Each of a robot gripper's two jaws needs a lining that holds 5 kg objects of metal, plastic or cloth without slipping, wet or dry. The jaw's flat metal face runs from its inner pivot pin to 61 mm at the tip and is 25 mm high, but only 11.9 mm over the first 8 mm, where it sits between the finger links; fully closed, the two metal faces stop 6.2 mm apart, and the jaws must also enter tool grooves 25.5 mm high. They press with 170 to 270 N. That makes 100 linings a year, which wear and will be replaced.

Rubber gives friction on most surfaces and moulds itself to small unevenness. I take natural rubber, which stands up well to tearing. With a friction of 0.5, two faces at 170 N hold 170 N, against 49 N for 5 kg; wet surfaces leave less.

The pad is cut from 3 mm sheet. Two of them fill 6 of the 6.2 mm between the closed jaws, so thin things such as wire or cloth can be gripped and the jaws can still close fully.

It is 50 mm long and 25 mm high, the full height of the jaw, and so still enters the 25.5 mm groove. It starts 10 mm ahead of the pivot and ends 1 mm short of the tip, so that the metal takes the knocks. At 270 N the mean pressure is only 0.22 MPa.

The pad is glued to the metal face, and corners of 2 mm radius are less likely to peel. A plain flat outline needs no mould, and a worn pad is quickly replaced.

The part in build123d (millimetres):

```python
"""Jaw pad."""

import math
from build123d import *

JAW_LENGTH = 61
JAW_H = 25
JAW_PAD = 3


def sin(degrees):
    return math.sin(math.radians(degrees))


def cos(degrees):
    return math.cos(math.radians(degrees))


def outline(points):
    """A face through corners (x, y) or (x, y, corner size)."""
    ends = []
    for before, here, after in zip([points[-1], *points], points, [*points[1:], points[0]]):
        corner, size = Vector(*here[:2]), here[2] if len(here) > 2 else 0
        back, ahead = (Vector(*before[:2]) - corner).normalized(), (Vector(*after[:2]) - corner).normalized()
        half = back.get_angle(ahead) / 2
        cut = size * cos(half) / sin(half) if size > 0 else -size
        middle = corner + (back + ahead).normalized() * (size / sin(half) - size) if size > 0 else None
        ends.append((corner + back * cut, middle, corner + ahead * cut))
    edges = []
    for (start, middle, end), (following, _, _) in zip(ends, [*ends[1:], ends[0]]):
        if middle is not None:
            edges.append(Edge.make_three_point_arc(start, middle, end))
        elif (end - start).length > 1e-6:
            edges.append(Edge.make_line(start, end))
        if (following - end).length > 1e-6:
            edges.append(Edge.make_line(end, following))
    face = Face(Wire(edges))
    return face if face.normal_at().Z > 0 else -face


def field(x0, x1, y0, y1, corner=0):
    return outline([(x0, y0, corner), (x1, y0, corner), (x1, y1, corner), (x0, y1, corner)])


def pad(sketch, z0, z1, at=Location(), mode=Mode.ADD):
    """Extrudes a sketch, or a list of them, from z0 to z1 of the place at."""
    faces = [at * Pos(0, 0, z0) * face for face in (sketch if isinstance(sketch, list) else [sketch])]
    extrude(faces, z1 - z0, dir=Plane(at).z_dir, mode=mode)


with BuildPart() as rubber:
    pad(field(10, JAW_LENGTH - 1, -JAW_H / 2, JAW_H / 2, 2), 0, JAW_PAD)

result = rubber.part
```
